- Carries a petrol tank in a drone's fuselage, and the packed landing cushion of 0.6 kg that hangs beneath.
- Datum: y = 0 at the rear face of the front cross frame; x from the centreline.
- Cross frames 6 mm thick at y -6 to 0 and y 552 to 558, each with a slot 40.2 mm wide and 4.4 high on the centreline.
- Side walls 198.6 mm apart; a carbon strip lies on each edge of the floor.
- Tank: 176 mm wide, y 77 to 471, 0.8 kg empty, with 6.2 kg of petrol. Two straps 20 mm wide and 1 thick go round it and under the floor, at y 142 and 232.
- Three more frames stand on the floor: at y 308 and 364 outside x ±85, and at y 471 outside x ±60.
- Gusts of 4 g, and 6 g downward when the parachute opens. The launch push on the tank goes into the frame at y 471.
- Spilt petrol can reach it.
- Volume: 30 a year.

When the parachute opens, the petrol, the tank and the cushion load the floor with (6.2 + 0.8 + 0.6) x 6 x 9.81 = 447 N. A flat sheet held along both side walls can take that, so I use 3 mm plywood, laser-cut with its outer grain running from wall to wall, and to be varnished against petrol.

The body fills the 552 mm between the frames. A 40 mm tab at each end goes through the frame's slot and lies on its lower wall, which sets the height during bonding; glue fills the rest of the slot.

Two openings, 90 mm wide with R20 corners, take out mass along the middle. They leave 264 mm of full-width wood under the tank. If the edges only rest on the walls, the bending stress there averages 447 x 198 / 8 / 396 mm³ = 28 N/mm². It is highest in the 145 mm of wood between the openings, which carries 230 mm of the tank's 394 mm, so 261 N: 261 x 198 / 8 / 217.5 mm³ = 30 N/mm². Good birch plywood bears that along its outer grain, where it breaks at about 60.

Behind the second opening the floor stays whole. A third opening there, y 377 to 457, would save a little more mass, but leave a bar of only 25 mm between the two. That would carry 110 mm of the tank's length, so 125 N, and break: its stress would be 125 x 198 / 8 / 37.5 mm³ = 82 N/mm².

The strap slots are 3 x 22 mm, centred 88.5 mm from the centreline, so the straps run straight down the tank's sides. About 9 mm of wood remains outside each slot.

The part in build123d (millimetres):

```python
"""Tank floor. The brief's y = 0, the rear face of the front cross frame, is y = 918 here; z = 0 is the middle of the sheet."""

from build123d import *

CUT = Mode.SUBTRACT
BOND = 0.1  # glue line
THIN, THICK = 3, 6
HALF_WIDTH = 101
SHELL = 1.7
INSIDE = HALF_WIDTH - SHELL - BOND
LAUNCH_FRAME = 912
TAIL_FRAME = 1470
FLOOR_TAB = 40
TANK = (176, 394, 140)
STRAP_Y, STRAP_WIDTH = (1060, 1150), 20


def window(xs, ys, radius=0, mode=CUT):
    """A rectangle of a sketch between those limits."""
    with Locations((sum(xs) / 2, sum(ys) / 2)):
        sizes = abs(xs[1] - xs[0]), abs(ys[1] - ys[0])
        RectangleRounded(*sizes, radius, mode=mode) if radius else Rectangle(*sizes, mode=mode)


def about(middle, size):
    return middle - size / 2, middle + size / 2


with BuildPart() as floor:
    with BuildSketch():
        window((-INSIDE, INSIDE), (LAUNCH_FRAME + THICK, TAIL_FRAME), mode=Mode.ADD)
        window(about(0, FLOOR_TAB), (LAUNCH_FRAME, TAIL_FRAME + THICK), mode=Mode.ADD)
        for y in STRAP_Y:
            for x in about(0, TANK[0] + 1):
                window(about(x, 3), about(y, STRAP_WIDTH + 2), 1)
        for ys in ((945, 1035), (1180, 1270)):  # whole behind these, to carry the tank's rear
            window((-45, 45), ys, 20)
    extrude(amount=THIN / 2, both=True)

result = floor.part
```
